The thicknessing table stands on a column that a lead screw raises and lowers. Your part links the column's foot to the screw's nut.

Datum is the column's axis. The column is 80 mm in diameter with a 46 mm bore; its lower end has four M6 threads on a 66 mm circle, at 45 degrees to the line toward the screw. The lead screw runs parallel, 98 mm away. Its bronze nut has a 24 mm body, which is a press fit, and a 34 mm flange.

Table, column, a heavy board and the feed rollers' springs together press down with about 2,000 N. The nut must not be able to pull through. Some dust reaches this place. We make 200 machines a year, with one each.

The load hangs 98 mm beside the screw, so this is a short bracket in bending. I make it from 15 mm S235 plate, laser-cut, drilled, and reamed to 24 mm for the nut. The nut goes in from below, so its flange carries the load and the press fit only keeps it in place.

The outline runs round two circles: 46 mm radius at the column and 28 mm at the nut. At the column's edge the plate is about 79 mm wide, and the nut is 58 mm away. That gives 2,000 × 58 / 2,950 mm³, or about 40 MPa.

Four 6.6 mm holes take M6 screws into the column. The pair farther from the nut carries roughly 860 N each. There is no hole in the middle, so the plate also closes the column's bore.

The model, in FreeCAD:

```python
"""Column plate."""

from math import asin, cos, radians, sin

import FreeCAD as App
import Part
from FreeCAD import Vector

QUILL_PLATE = 15
NUT_D = 24
COLUMN_CIRCLE = 66
THICK_SCREW = (0, 98)
CLEAR = {5: 5.5, 6: 6.6, 8: 9, 10: 11, 12: 13.5}

COLUMN_R = 46
SCREW_R = 28

# The straight sides touch both end circles at this angle above +x
touch = asin((COLUMN_R - SCREW_R) / THICK_SCREW[1])
column_x, column_y = COLUMN_R * cos(touch), COLUMN_R * sin(touch)
screw_x, screw_y = SCREW_R * cos(touch), THICK_SCREW[1] + SCREW_R * sin(touch)

column_left = Vector(-column_x, column_y, 0)
column_right = Vector(column_x, column_y, 0)
screw_right = Vector(screw_x, screw_y, 0)
screw_left = Vector(-screw_x, screw_y, 0)

outline = Part.Wire([
    Part.Arc(column_left, Vector(0, -COLUMN_R, 0), column_right).toShape(),
    Part.LineSegment(column_right, screw_right).toShape(),
    Part.Arc(screw_right, Vector(0, THICK_SCREW[1] + SCREW_R, 0), screw_left).toShape(),
    Part.LineSegment(screw_left, column_left).toShape(),
])
plate = Part.Face(outline).extrude(Vector(0, 0, -QUILL_PLATE))

holes = []
for angle in (45, 135, 225, 315):
    x = COLUMN_CIRCLE / 2 * cos(radians(angle))
    y = COLUMN_CIRCLE / 2 * sin(radians(angle))
    holes.append(Part.makeCylinder(CLEAR[6] / 2, QUILL_PLATE + 2, Vector(x, y, -QUILL_PLATE - 1)))
holes.append(Part.makeCylinder(NUT_D / 2, QUILL_PLATE + 2, Vector(*THICK_SCREW, -QUILL_PLATE - 1)))

result = plate.cut(holes)
Part.show(result)
```
